A robot's elbow needs a solid stop at each end of its swing. This piece stands on the fork's wall and runs in a track in the forearm's hub, where it strikes a urethane buffer at either end.

Datum: the wall's outer face, at a point 42 mm from the elbow axis; u points away from the axis, v along the swing, depth into the wall.

- The aluminium wall is 8 mm thick and may be pierced. Its rounded edge lies 64 mm from the elbow axis.
- A bearing pivot's flange covers the face up to 37.2 mm from the axis.
- The track runs from 37 to 52 mm from the axis, and from 11 to 36 mm deep.
- The buffers are 9 mm wide. They meet the piece at v = ±8 on u = 0, on faces that spread outward at 17° each.
- Worst blow: 3.4 kN, either way.
- 200 a year; dry indoor use.

The blow decides the shape. It lands on average 23 mm deep, 15 mm beyond the wall's inner face, so the post sees 3,400 × 15 = 51 N m there. The leaning flanks turn the blow 17° outward, so 49 N m bends the post along the swing and 15 N m away from the axis. A section 9 mm wide and 16 mm thick has moduli of 384 mm³ and 216 mm³ for these, which gives 127 + 69 = 196 MPa in one corner. C45 yields at 300 MPa or more and carries that; it is milled from a block and blackened.

The post's flanks lean 17° each, so they meet the buffers flat. It is 35 mm long and stops 1 mm short of the track's floor. It passes through a close window in the wall, which takes the side load, so the screws only hold the piece down.

The pivot's flange leaves no room on the inner side. The 8 mm thick mounting flange therefore starts level with the post's inner face and reaches outward only, 24 mm by 36 mm. Two M5 screws stand at u = 10, v = ±11, clear of the post. Their threads keep 8 mm of metal to the wall's edge, and the flange stays inside that edge.

CAD program (CadQuery, mm):

```python
"""Elbow dog. X is u, Y is v, and Z points out of the wall, so depth is -Z."""

import math
import cadquery as cq

CLEARANCE = {3: 3.4, 3.5: 3.9, 4: 4.5, 5: 5.5, 6: 6.6, 8: 9}
width, thick, taper = 9, 16, 17
ends = (-35, 0)
flange = (24, 36, 8)
m = 5
screws = (10, 11)
POST_CORNER = 1.5


def tan(degrees):
    return math.tan(math.radians(degrees))


half, flank = width / 2, thick / 2
post_section = [(u * half, v * (flank + u * half * tan(taper))) for u, v in ((-1, -1), (1, -1), (1, 1), (-1, 1))]

post = (
    cq.Workplane("XY")
    .workplane(offset=ends[0])
    .polyline(post_section)
    .close()
    .extrude(ends[1] - ends[0])
    .edges("|Z")
    .fillet(POST_CORNER)
)

dog_flange = (
    cq.Workplane("XY")
    .box(*flange, centered=(False, True, False))
    .translate((-width / 2, 0, 0))
    .edges("|Z")
    .fillet(3)
)

u, v = screws
dog_screws = [(u, -v), (u, v)]

result = (
    dog_flange.union(post)
    .faces(">Z")
    .workplane(origin=(0, 0, 0))
    .pushPoints(dog_screws)
    .hole(CLEARANCE[m])
)
```
